- Elbow of a hanging welding arm, 765 mm from the shoulder joint that carries it, so weight counts. 60 a year.
- Datum: elbow axis A along y through the origin. Forearm roll axis B runs along x at z 200.
- On A, facing −y at y −132: reducer, pilot 150, flange 183, twelve M8 on 167. Facing +y at y 60: motor, pilot 95, four M8 on 130.
- On B, facing +x at x 120: reducer, pilot 138, flange 170, eight M8 on 155; then a bearing 175 across, 18 wide, from x 176.
- Facing −x at x 50: shaft seal 55 × 7 on B; motor at y −61.9, pilot 50, four M4 on 70; feeder bracket, four M6 at y ±24, z 250 and 278.
- Stop pin M16, facing −y at y −160, 130 from A at 34° from x toward z.
- Earth stud M6 at x −68 and grease port M8 at x 68, both facing +y at y 60, z 0. Two more grease ports M8 facing −x at x 50: y 62, z 200 and y 0, z 132.
- Gauge pins of 4 mm that set the joints' zero: one square to A at y −152, 45° from −x toward z; one square to B at x 186, from +z.
- Peak torque about A: 1,450 N·m. Dust, spatter; IP67.

Two crossing drives have to sit in one light, closed body. At 60 a year that is a sand casting in A356, with two cores: one for the elbow drive, one for the forearm's gear case.

- Walls are roughly 8 to 11 mm, with more metal at the screw seats and 14 to 17 mm round the forearm's reducer.
- Machined faces carry 3 mm of stock. They look in four directions, so four set-ups machine them. The two 4 mm gauge holes look in two more, +z and halfway between −x and +z: they take an indexing table or two more set-ups.
- Reducer pilots are bored 0.03 mm over size. They centre the drives, and the screws only clamp.
- At peak torque each M8 on the 167 circle must hold 1,450 / 0.0835 / 12 = 1.4 kN by friction. Threads are 18 mm deep, because aluminium needs the length.
- The bearing's outer ring slides in its seat, so it does not fight the reducer's own bearing.
- The stop pin stands on its own boss, cast into the wall.

CAD program (CadQuery, mm):

```python
"""Elbow housing."""

import math
import cadquery as cq

elbow_z = 200
side_y = -162
j3_motor_y = 60
elbow_r = 106
nacelle_r = 101
stock = 3  # left on cast faces that are machined
cheek_rows = [(-50, 0, 84, -132, 44, 4, 0), (0, -40, 124, -140, 52, 4, 0), (70, 10, 166, -138, 64, 4, 0), (135, 54, 186, -124, 78, 4, 0), (205, 60, 188, -94, 90, 4, 0)]
servo_1k5 = dict(side=110, pilot=95, pcd=130, screw=8)
servo_400 = dict(side=60, pilot=50, pcd=70, screw=4)
rv_j3 = dict(flange_d=183, flange_t=20, pilot=150, back=22, case_pcd=167, case_m=8, case_n=12)
hd_j4 = dict(flange_d=170, pilot=138, case_pcd=155, case_m=8, case_n=8)
j3_seat_y = side_y + rv_j3["flange_t"] + rv_j3["case_m"] + 2
j4_wheel, j4_pinion = dict(module=1.25, teeth=63), dict(module=1.25, teeth=36)
j4_centres = j4_wheel["module"] * (j4_wheel["teeth"] + j4_pinion["teeth"]) / 2
b6828 = dict(bore=140, outer=175, width=18)
seat_d = lambda b: b["outer"] + (0.01 if b["bore"] < 100 else 0.03)
pilot_play = 0.03  # on milled bores that centre a reducer or a large motor
j4_seal = dict(bore=44, outer=55, width=7)
groove_w = 3.4
groove_h = 1.9
step_w = 2.1
step_h = 1.1
nacelle_x = (50, 196)
j4_seat_x = 120
j4_bearing_x = 176
stop_boss_d = 42
stop_thread = 22
j3_stop = (130, 34)
mark_depth = 5  # each joint is at its zero where the two pins of a gauge go into a hole on either side of it
feeder_bracket_holes = [(y, z) for y in (-24, 24) for z in (50, 78)]
TAP_DRILL = {4: 3.3, 6: 5.0, 8: 6.8, 16: 14.0}
PITCH = {4: 0.7, 6: 1.0, 8: 1.25, 16: 2.0}
PIN = 4.01  # for pins of 4 mm
sin, cos, tan = (lambda a, f=f: f(math.radians(a)) for f in (math.sin, math.cos, math.tan))


def facing(way, origin=(0, 0, 0)):
    """The plane through origin that looks along way: its sketch axes are (y, z), (x, z) or (x, y), the second reversed on the far side."""
    normal = {"+X": (1, 0, 0), "-X": (-1, 0, 0), "+Y": (0, 1, 0), "-Y": (0, -1, 0)}[way]
    return cq.Plane(origin, (0, 1, 0) if "X" in way else (1, 0, 0), normal)


def flipped(points):
    return [(u, -v) for u, v in points]


def bolt_circle(pcd, count):
    start = 180 / count
    return [(pcd / 2 * cos(start + 360 * k / count), pcd / 2 * sin(start + 360 * k / count)) for k in range(count)]


def rod(d, z0, z1, plane):
    return cq.Workplane(plane).workplane(offset=z0).circle(d / 2).extrude(z1 - z0)


def drill(points, d, depth, plane):
    return cq.Workplane(plane).pushPoints(points).circle(d / 2).extrude(-depth)


def tap(points, m, depth, plane):
    """Blind threads, with the tap drill three pitches deeper."""
    return drill(points, m, depth, plane).union(drill(points, TAP_DRILL[m], depth + 3 * PITCH[m], plane))


def lathe(profile, plane):
    """A profile of (radius, height) revolved about the plane's normal; a third number rounds that corner."""
    sketch = cq.Sketch().polygon([p[:2] for p in [*profile, profile[0]]])
    for p in profile:
        if len(p) > 2:
            sketch = sketch.reset().vertices(cq.selectors.NearestToPointSelector((p[0], p[1], 0))).fillet(p[2])
    sketch = sketch.reset()
    upright = cq.Plane(plane.origin, plane.xDir, plane.yDir * -1)
    return cq.Workplane(upright).placeSketch(sketch).revolve(360, (0, 0, 0), (0, 1, 0))


def bore(d, depth, plane, top=0, lead=0.5):
    """A seat with a lead-in chamfer."""
    return lathe([(0, top), (d / 2 + lead, top), (d / 2, top - lead), (d / 2, top - depth), (0, top - depth)], plane)


def section(z, x0, x1, y0, y1, n, mid):
    """The cheek's outline across z: n is 2 for an ellipse and 6 for nearly square; both halves lean in from mid by the draft."""
    x, half, edges = (x0 + x1) / 2, (x1 - x0) / 2, []
    for high in (y1 - mid, y0 - mid):
        lean = tan(2) * abs(high)
        turns = [k * math.pi / 400 for k in range(401)]
        rise = [abs(math.sin(t)) ** (2 / n) if 0 < k < 400 else 0 for k, t in enumerate(turns)]
        fine = [cq.Vector(x + (half - lean * r) * math.copysign(abs(math.cos(t)) ** (2 / n), math.cos(t)), mid + high * r, z) for t, r in zip(turns, rise)]
        run = [0]
        for a, b in zip(fine, fine[1:]):
            run.append(run[-1] + (b - a).Length)
        points = [fine[0]]
        for k in range(1, 12):
            s = run[-1] * k / 12
            i = max(j for j, length in enumerate(run) if length <= s)
            points.append(fine[i] + (fine[i + 1] - fine[i]) * ((s - run[i]) / (run[i + 1] - run[i])))
        points.append(fine[-1])
        ways = [cq.Vector(-lean, way * high, 0).normalized() * (run[-1] / 12) for way in (1, -1)]
        edges.append(cq.Edge.makeSpline(points, tangents=ways, parameters=list(range(13)), scale=False))
    return cq.Wire.assembleEdges(edges)


def flowing(rows, wall=0, count=12):
    """A smooth solid through rows, on curves that never overshoot them; with wall, the room inside it."""
    rows = [(r[0], r[1] + wall, r[2] - wall, r[3] + wall, r[4] - wall, *r[5:]) for r in rows]
    rates = [[(v - u) / (b[0] - a[0]) for u, v in zip(a, b)] for a, b in zip(rows, rows[1:])]
    slopes = [rates[0], *([2 * p * q / (p + q) if p * q > 0 else 0 for p, q in zip(a, b)] for a, b in zip(rates, rates[1:])), rates[-1]]
    wires = []
    for z in (rows[0][0] + (rows[-1][0] - rows[0][0]) * i / (count - 1) for i in range(count)):
        k = max(j for j, r in enumerate(rows[:-1]) if r[0] <= z)
        h = rows[k + 1][0] - rows[k][0]
        t = (z - rows[k][0]) / h
        row = [(1 + 2 * t) * (1 - t) ** 2 * a + t * (1 - t) ** 2 * h * p + t * t * (3 - 2 * t) * b + t * t * (t - 1) * h * q for a, b, p, q in zip(rows[k], rows[k + 1], slopes[k], slopes[k + 1])]
        wires.append(section(*row))
    return cq.Workplane(obj=cq.Solid.makeLoft(wires))


XZ = facing("-Y")
J3_SEAT, J3_MOTOR = facing("-Y", (0, j3_seat_y, 0)), facing("+Y", (0, j3_motor_y, 0))
J4_AXIS, J4_SEAT = facing("+X", (0, 0, elbow_z)), facing("+X", (j4_seat_x, 0, elbow_z))
J4_BACK, J4_MOTOR = facing("-X", (nacelle_x[0], 0, elbow_z)), facing("-X", (nacelle_x[0], -j4_centres, elbow_z))
recess = lambda r: r["flange_t"] + r["case_m"]  # a reducer's flange and screw heads lie this deep
case_holes = lambda r: bolt_circle(r["case_pcd"], r["case_n"])
motor_holes = lambda s: bolt_circle(s["pcd"], 4)
o_ring_d, motor_thread = (lambda s: s["pilot"] + 8.5), (lambda s: 2 * s["screw"] - 2 * (s["side"] >= 100))
elbow_stud = (-68, 0)
j3_port = (68, 0)
j4_ports = [(62, 0), (0, 68)]
port_depth = 26
J3_STOP = facing("-Y", (j3_stop[0] * cos(j3_stop[1]), side_y + 2, j3_stop[0] * sin(j3_stop[1])))


def radial(plane, r, angle, z):
    out = plane.xDir * cos(angle) + plane.yDir * sin(angle)
    return cq.Plane(plane.origin + out * r + plane.zDir * z, plane.zDir, out)


marks = [radial(J3_SEAT, elbow_r, 135, 20), radial(J4_AXIS, nacelle_r, 90, nacelle_x[1] - 10)]
j3_face_d = 160
j3_motor_bore_l = 26
j4_pilot_l = 30
j4_way_d = 50
case_thread = 18


def stop_boss(plane, depth):
    """It stands out of the casting by the stock, and reaches so deep into it."""
    return lathe([(0, stock), (stop_boss_d / 2, stock), (stop_boss_d / 2 + 2, -depth), (0, -depth)], plane)


def face_groove(d, plane):
    r0, r1 = (d - groove_w) / 2, (d + groove_w) / 2
    return lathe([(r0, 0), (r1, 0), (r1, -groove_h), (r0, -groove_h)], plane)


def make_nacelle():
    back, front = nacelle_x[0] - stock, nacelle_x[1] + stock
    ends = (
        cq.Workplane("XY")
        .polyline([(back, -110), (back - 2.5, 0), (back, 110), (front, 110), (front + 2.5, 0), (front, -110)])
        .close()
        .extrude(2 * elbow_z)
    )  # draft on both ends
    return lathe([(0, back - 4), (nacelle_r - 2, back - 4), (nacelle_r + 2, 110, 60), (nacelle_r - 3, front + 4), (0, front + 4)], J4_AXIS).intersect(ends)


def elbow_outside(nacelle):
    near, far = -side_y - 2 + stock, -j3_motor_y - stock
    return (
        lathe([(0, near), (elbow_r - 2, near), (elbow_r + 2, 0), (elbow_r, far + 7, 16), (78, far + 5), (76, far), (0, far)], XZ)
        .union(flowing(cheek_rows))
        .union(nacelle)
        .union(stop_boss(J3_STOP, 40))
    )


def elbow_rooms(nacelle):
    seat = -j3_seat_y
    flange_r, pilot_r = rv_j3["flange_d"] / 2, rv_j3["pilot"] / 2 - stock
    joint = (
        flowing(cheek_rows, 8)
        .cut(nacelle)
        .cut(rod(stop_boss_d + 4, -40, 0, J3_STOP))
        .cut(cq.Workplane("XY").box(340, 290, 70, centered=False).translate((-120, -170, 150)))
        .cut(rod(2 * elbow_r - 10, seat - 26, 170, XZ))
        .cut(rod(2 * elbow_r - 30, -100, 21 - j3_motor_y, XZ))
        .union(lathe([(0, 195), (flange_r - 3, 195), (flange_r - 2, seat + stock), (pilot_r, seat + stock), (pilot_r, seat - 24), (elbow_r - 9, seat - 30, 6),
                      (elbow_r - 9, 15 - j3_motor_y, 10), (72, 22 - j3_motor_y), (44, 22 - j3_motor_y), (43, -95), (0, -95)], XZ))
    )
    flange_r, pilot_r = hd_j4["flange_d"] / 2, hd_j4["pilot"] / 2 - stock
    gears = lathe([(0, 15), (23, 17), (23, 66), (nacelle_r - 9, 66, 3), (nacelle_r - 9, 92, 5), (pilot_r, 96), (pilot_r, j4_seat_x + stock), (flange_r - 2, j4_seat_x + stock), (flange_r - 2, 230), (0, 233)], J4_AXIS)
    return joint, gears


def make_elbow_housing():
    nacelle = make_nacelle()
    joint, gears = elbow_rooms(nacelle)
    body = elbow_outside(nacelle).cut(joint).cut(gears)

    # J3 reducer and stop
    body = (
        body.cut(rod(230, recess(rv_j3), recess(rv_j3) + 10, J3_SEAT))
        .cut(bore(rv_j3["flange_d"] + 2, recess(rv_j3), J3_SEAT, top=recess(rv_j3)))
        .cut(bore(rv_j3["pilot"] + pilot_play, rv_j3["back"] + 3, J3_SEAT))
        .cut(tap(case_holes(rv_j3), rv_j3["case_m"], case_thread, J3_SEAT))
        .cut(rod(stop_boss_d + 8, 0, 10, J3_STOP))
        .cut(tap([(0, 0)], 16, stop_thread, J3_STOP))
    )

    # J3 motor
    body = (
        body.cut(rod(j3_face_d, 0, 10, J3_MOTOR))
        .cut(bore(servo_1k5["pilot"], j3_motor_bore_l, J3_MOTOR))
        .cut(tap(motor_holes(servo_1k5), servo_1k5["screw"], motor_thread(servo_1k5), J3_MOTOR))
        .cut(face_groove(o_ring_d(servo_1k5), J3_MOTOR))
        .cut(drill([j3_port], 8, port_depth, J3_MOTOR))
        .cut(tap([elbow_stud], 6, 14, J3_MOTOR))
    )

    # J4 bearing and reducer
    body = (
        body.cut(rod(2 * nacelle_r + 4, nacelle_x[1], nacelle_x[1] + 10, J4_AXIS))
        .cut(bore(seat_d(b6828), nacelle_x[1] - j4_bearing_x + 1, J4_AXIS, top=nacelle_x[1]))  # the ring floats
        .cut(rod(hd_j4["flange_d"] + 1, j4_seat_x, j4_bearing_x, J4_AXIS))
        .cut(bore(hd_j4["pilot"] + pilot_play, j4_pilot_l, J4_SEAT))
        .cut(tap(case_holes(hd_j4), hd_j4["case_m"], case_thread, J4_SEAT))
    )

    # J4 back face and motor
    body = (
        body.cut(cq.Workplane(J4_BACK).moveTo(0, -14).rect(280, 192).extrude(10))
        .cut(bore(j4_seal["outer"], j4_seal["width"], J4_BACK))
        .cut(rod(j4_way_d, -18, 0, J4_BACK))
        .cut(bore(servo_400["pilot"], 18, J4_MOTOR))
        .cut(tap(motor_holes(servo_400), servo_400["screw"], motor_thread(servo_400), J4_MOTOR))
        .cut(rod(servo_400["pilot"] + 2 * step_w, -step_h, 0, J4_MOTOR))
        .cut(drill(j4_ports, 8, port_depth, J4_BACK))
        .cut(tap(flipped(feeder_bracket_holes), 6, 10, J4_BACK))
    )

    # Zero marks, which end in the drill's point
    depth = mark_depth + 1
    for plane in marks:
        body = body.cut(lathe([(0, 0), (PIN / 2, 0), (PIN / 2, -depth), (0, -depth - 0.3 * PIN)], plane))
    return body


result = make_elbow_housing()
```
